- Job: a recess in the side of a removable equipment box. Through it one screw ties the box to the robot, and a small lid hides the screw.
- Datum: outer face of the box wall, middle of the opening's lower edge; height up, depth inward.
- Wall: 3 mm ABS with an opening 72 wide and 102 high, upper corners of 8 mm. It is open at the bottom, where the wall ends.
- Anchor: a steel plate parallel to the wall at depth 30, with an M6 thread at height 50. Room for an 18 mm washer and a straight key.
- Lid: turns outward by 105 degrees on a 3 mm pin at height 7, depth 5. Its hinge barrel is 9.6 mm thick and 56.4 long. A silicone washer, 2 mm thick, is squeezed in at one end of the barrel and keeps the lid where it is put. The lid covers the opening from height 25 up, 3 mm thick and flush with the wall. A cut in the middle of its upper edge, 20 wide and down to height 96, admits a fingernail.
- The lid's magnet, 6 x 2 mm, meets a partner at height 94, 20 to one side, depth 3.
- Width inside the box: 96 mm.
- Load: 200 N on the screw, along the wall. Rain and sun.
- 240 a year.

This shape has a deep recess, a hinge and a magnet seat in one piece, and 240 a year don't pay for a mould. I print it in ASA and paint it with the box.

The floor of the recess is 6 mm thick and rests on the anchor at depth 30, so the M6 screw clamps solid plastic on steel. At 200 N the hole is pressed with 200 / (6 x 6) = 5.6 MPa.

A flange 3 mm thick laps the wall from behind by 10 mm at both sides and the top. That gives the glue about 2,960 mm², or 0.07 MPa. Behind it the body widens on a slope, 11 mm over 13, so that the flange prints without supports from the recess's floor upward.

Beside the lid's hinge, two cheeks fill the opening flush with the wall and hold the pin in 3.1 mm holes. They stand 58 mm apart, 1.6 more than the barrel. A notch at the top lets a fingernail in behind the lid.

The part in FreeCAD (millimetres):

```python
"""Hatch pocket. The origin is the brief's datum; y runs up and z outward, so depth is -z."""

import FreeCAD as App
import Part
from FreeCAD import Vector

WALL = 3
GAP = 1
HATCH_W = 72
HATCH_H = 102
POCKET_D = 30
ANCHOR_AT = 50
HATCH_PIN = (7, -5)

XY = App.Placement()
YZ = App.Placement(Vector(0, 0, 0), App.Rotation(Vector(1, 1, 1), 120))


def block(x0, x1, y0, y1, z0, z1):
    """Feature: a block between limits."""
    return Part.makeBox(x1 - x0, y1 - y0, z1 - z0, Vector(x0, y0, z0))


def hole(d, z0, z1, at=(0, 0), on=XY):
    """Feature: a hole from z0 to z1 at a point of a plane."""
    cylinder = Part.makeCylinder(d / 2, z1 - z0, Vector(at[0], at[1], z0))
    return cylinder.transformed(on.toMatrix())


def figure(corners):
    """Face of a polygon."""
    points = [Vector(*c) for c in corners]
    return Part.Face(Part.makePolygon([*points, points[0]]))


def drafted(low, high):
    """The solid between two plans, with true planes between their straight sides."""
    (w0, h0, z0), (w1, h1, z1) = low, high
    across = figure([(-w0, 0, z0), (w0, 0, z0), (w1, 0, z1), (-w1, 0, z1)])
    upright = figure([(-w1, 0, z0), (-w1, h0, z0), (-w1, h1, z1), (-w1, 0, z1)])
    return across.extrude(Vector(0, h1, 0)).common(upright.extrude(Vector(2 * w1, 0, 0)))


HATCH_HALF, TONGUE_HALF = HATCH_W / 2 - GAP, HATCH_W / 2 - 8
MAGNET_D, MAGNET_T, MAGNET_AT = 6, 2, (20, HATCH_H - 8)


def hatch_facet():
    """Feature: the bevel that runs across hatch and cheeks above the hinge."""
    profile = figure([(-HATCH_HALF, 24, 0), (-HATCH_HALF, 14, -1.2), (-HATCH_HALF, 12.8, 0)])
    return profile.extrude(Vector(2 * HATCH_HALF, 0, 0))


part = block(-HATCH_W / 2 - 10, HATCH_W / 2 + 10, 0, HATCH_H + 10, -2 * WALL, -WALL)
part = part.multiFuse([
    drafted((HATCH_HALF, HATCH_H, -19), (HATCH_W / 2 + 10, HATCH_H + 10, -2 * WALL)),
    block(-HATCH_HALF, HATCH_HALF, 0, HATCH_H, -POCKET_D, -WALL),
    block(-HATCH_HALF, HATCH_HALF, 0, 24, -WALL, 0),
]).removeSplitter()

for cutter in (
    block(-TONGUE_HALF - GAP, TONGUE_HALF + GAP, 4, HATCH_H - 15, 6 - POCKET_D, 0),
    block(-10, 10, HATCH_H - 15, HATCH_H - GAP, -WALL - 6, 0),  # room for a nail behind the hatch
    hole(MAGNET_D + 0.2, -WALL - MAGNET_T, 0, MAGNET_AT),
    hatch_facet(),
    block(-TONGUE_HALF - GAP, TONGUE_HALF + GAP, 0, 4, -13, 0),
    hole(6.6, -POCKET_D, 0, (0, ANCHOR_AT)),
    hole(3.1, -HATCH_W, HATCH_W, HATCH_PIN, YZ),
):
    part = part.cut(cutter)

result = part.removeSplitter()
Part.show(result)
```
